The part links an air cylinder, a ball carriage and the gripper's moving jaw. Datum: the cylinder yoke's front face, at the rods' height.

- Yoke: pushes on a crowned button at the centre, 1.5 high, with a 6 mm press-in shank. It pulls by two shoulder screws, 8 mm × 16 long, at ±33 sideways.
- Carriage: top face 57 above, centre 19.5 in front, four M4 threads on 26 × 26. Its rail lies on a fixed plate 60 wide, from 21 to 33 above, which passes through your part.
- Jaw: its insulating block, 48 wide, bears on you 15.5 in front, from 19 below to 9 above. Two M8 screws, 28 apart, sit 5 below. Jaw and heat shield follow in front, no higher than 9.

Grip is 1,000 N at most, 45 mm below the rods. Stroke 30. Warm, with scale. 400 a year.

The jaw hangs below a plate and the carriage runs above it, so the carrier is a frame round the plate. It is milled from 6061-T6 flat bar, 84 × 87 × 36 mm.

- The window is 68 × 40 mm. It clears the plate by 4 mm at each side and below, and its top rests on the carriage. The 11 mm bar above takes four M4 screws.
- Below, the carrier is only 14 mm thick, so that block, shield and jaw fit under the frame. The step is 10 mm above the rods, 1 mm over the jaw.
- The offset grip gives 1,000 × 0.045 = 45 N m. The two legs, 8 × 36 each, see 45,000 / 3,456 = 13 MPa. Behind the jaw, where the holes leave about 53 × 14 mm, it is some 26 MPa.
- The shoulder screws pass 9 mm holes and have 16 − 14 − 1.5 = 0.5 mm of end play. The yoke can therefore push and pull but puts no side load on the cylinder's rods.
- The jaw's M8 threads go right through.

CAD program (OpenSCAD, mm):

```openscad
// Jaw carrier.

$fn = 96;
eps = 0.01;

CLEARANCE_4 = 4.5;
CLEARANCE_8 = 9;

TONGUE_W = 60;
TOOL_T = 12;
CYLINDER = [112, 96, 42];
CARRIAGE = [57, 34, 24];
BUTTON_SHANK = 6;

// y from the rods' axes, z from its back
CARRIER = [84, 87, 36];
CARRIER_FOOT = -19;
CARRIER_STEP = 10;
CARRIER_T = 14;
CARRIER_TOP = CARRIER_FOOT + CARRIER[1];

CARRIER_WINDOW = [TONGUE_W + 8, 40, 6.5];  // width, height, corner radius
WINDOW_TOP = CARRIAGE[2] + TOOL_T + CYLINDER[2] / 2;

JAW_SCREWS = [-14, 14];
JAW_SCREW_D = 8;
JAW_SCREW_DROP = 5;
YOKE_TAPS = [-33, 33];
CARRIAGE_TAPS = 26;  // square pitch

module oblong(w, h, r) {
    offset(r = r)
        square([w - 2 * r, h - 2 * r], center = true);
}

module carrier_outline() {
    translate([0, CARRIER_FOOT + CARRIER[1] / 2])
        oblong(CARRIER[0], CARRIER[1], 8);
}

module carrier_window() {
    translate([0, WINDOW_TOP - CARRIER_WINDOW[1] / 2])
        oblong(CARRIER_WINDOW[0], CARRIER_WINDOW[1], CARRIER_WINDOW[2]);
}

// A hole up through a plate that lies on z = 0.
module through_hole(d, depth) {
    translate([0, 0, -eps])
        cylinder(d = d, h = depth + 2 * eps);
}

module carrier_holes() {
    // jaw
    for (x = JAW_SCREWS)
        translate([x, -JAW_SCREW_DROP, 0])
            through_hole(JAW_SCREW_D, CARRIER_T);

    // shoulder screws
    for (x = YOKE_TAPS)
        translate([x, 0, 0])
            through_hole(CLEARANCE_8, CARRIER_T);

    // button
    through_hole(BUTTON_SHANK, CARRIER_T);

    // carriage
    for (i = [-1, 1], j = [-1, 1])
        translate([i * CARRIAGE_TAPS / 2, CARRIER_TOP, CARRIER[2] / 2 + j * CARRIAGE_TAPS / 2])
            rotate([90, 0, 0])
                through_hole(CLEARANCE_4, CARRIER_TOP - WINDOW_TOP);
}

module jaw_carrier() {
    difference() {
        linear_extrude(CARRIER[2])
            carrier_outline();

        translate([0, 0, -eps])
            linear_extrude(CARRIER[2] + 2 * eps)
                carrier_window();

        translate([-50, CARRIER_STEP - 40, CARRIER_T])
            cube([100, 40, CARRIER[2] - CARRIER_T + eps]);

        carrier_holes();
    }
}

jaw_carrier();
```
